Eight of these a year tie the lift-off shell of a small robot to its floor plate. Heights are from the floor plate's upper face.

- Shell wall: 159 mm inside radius. The piece lies against it.
- Shell top: underside at 88 mm. Below it runs a ring 1.5 mm thick with a notch 14.5 mm wide and 1 mm deep beside the wall, which places the piece.
- Below: a hook-and-loop coin, 13 mm across and 2.5 mm thick, on the floor plate. Its centre is 147.9 mm from the drum's axis.
- Loads: about 3 N sideways, an eighth of a 25 N knock, and the pull that parts the coin when a 0.22 kg shell is lifted.
- Dry rooms.

An angle does both jobs: an upright for the wall and a foot for the coin. It is laser-cut from 1 mm card, which fits the notch's depth, and folded once at an inside radius of 1 mm.

The upright is 14 mm wide, leaving 0.5 mm in the notch. Its height of 85.5 mm fills the space from the coin to the shell's top, so it also props the rim. Glued along the wall, the thin strip cannot buckle. Its flat back stands only 0.15 mm off the curve at mid-width, which glue fills.

The foot is 18 mm long, so the whole 13 mm coin sits under it, clear of the bend. Lifting the shell pulls the foot down against the fold, with a lever of about 11 mm from the coin's centre to the wall.

The model, in build123d:

```python
"""Tab. z = 0 is the foot's underside, on the coin and 2.5 mm above the floor plate (the deck); TOP_Z and DECK_Z count from the ground."""

from build123d import *

TOP_CARD = 1.5
DECK_CARD = 2
LIGHT_CARD = 1
TOP_Z = 102
WALL_TOP = TOP_Z - TOP_CARD
TAB_WIDTH, TAB_LEG = 14, 18  # each tab reaches from a notch in the ring down the wall to the deck
COIN_THICKNESS = 2.5
DECK_Z = 10.5
DECK_TOP = DECK_Z + DECK_CARD


def folded(line, radius, thickness):
    """The section of a sheet whose middle follows a line of corners, bent to an inside radius."""
    with BuildSketch() as section:
        with BuildLine():
            middle = FilletPolyline(*line, radius=radius + thickness / 2, mode=Mode.PRIVATE)
            faces = [middle.offset_2d(thickness / 2, side=side, closed=False) for side in (Side.LEFT, Side.RIGHT)]
            add(faces)
            for end in (line[0], line[-1]):
                Line(*(face.vertices().sort_by_distance(end)[0] for face in faces))
        make_face()
    return section.sketch


def angle_line(foot, height, card):
    """An upright with its back at x = 0, on a foot toward -x."""
    return [(-foot, card / 2), (-card / 2, card / 2), (-card / 2, height)]


TAB_LINE = angle_line(TAB_LEG, WALL_TOP - DECK_TOP - COIN_THICKNESS, LIGHT_CARD)

with BuildPart() as part:
    extrude(Plane.XZ * folded(TAB_LINE, LIGHT_CARD, LIGHT_CARD), amount=TAB_WIDTH / 2, both=True)

result = part.part
```
